In a recirculating ball guide, 3 mm steel balls leave a loaded row, make a half turn and go back through a drilled passage. This part is the inside of that half turn. The datum is the steel carriage's end face, where row and passage have their centres 6 mm apart.

An end cap forms the outside of the turn as a 3.3 mm wide channel on a 3 mm mean radius, and leaves up to 5.4 mm for the part along the axis of the turn. Midway between the two centres the end face has two 1.2 mm holes, 3 mm deep and 3.8 mm apart along that axis. The part must stay in place while the cap is fitted. Balls roll past at up to 125 mm/s, half the carriage's speed, in grease. The yearly need is 4,000.

The balls need a smooth inner wall that does not wear them, and 4,000 tiny half rolls a year are a moulder's job: acetal, parted on the flat, where a half cylinder leaves the tool without undercut.

The diameter follows from the turn: 6 mm between centres less the 3.3 mm channel gives 2.7 mm. A ball then passes with 0.15 mm to spare on the inside. The roll is 5.2 mm long, just short of the cap's room. It stays plain, because the cap's channel already keeps the balls in line.

Two pegs on the flat, 2 mm long, enter the carriage's holes. At 1.3 mm in 1.2 mm holes they hold by themselves until the cap shuts the part in, and two of them stop it turning. Their ends are chamfered by 0.3 mm to start easily.

The model, in OpenSCAD:

```openscad
// Return guide. The half roll that the balls turn round; its flat is pegged to the carriage's end.

$fn = 96;

TURN_R = 3;
RETURN_D = 3.3;
PEG_L = 2;
GUIDE_D = 2 * TURN_R - RETURN_D;
GUIDE_L = 5.2;
GUIDE_PEG_D = 1.2;
GUIDE_PEG_UP = 1.9;
PEG_PRESS = 0.1;  // the pegs keep the guide on the carriage until the cap shuts it in
PEG_LEAD_IN = 0.3;
eps = 0.01;

module half_roll() {
    rotate([90, 0, 0])
        linear_extrude(GUIDE_L, center = true)
            intersection() {
                circle(d = GUIDE_D);
                translate([-GUIDE_D, 0]) square([2 * GUIDE_D, GUIDE_D]);
            }
}

module peg() {
    r = (GUIDE_PEG_D + PEG_PRESS) / 2;
    rotate_extrude()
        polygon([
            [0, -PEG_L],
            [r - PEG_LEAD_IN, -PEG_L],
            [r, -PEG_L + PEG_LEAD_IN],
            [r, eps],
            [0, eps]
        ]);
}

union() {
    half_roll();
    for (y = [-GUIDE_PEG_UP, GUIDE_PEG_UP])
        translate([0, y, 0]) peg();
}
```
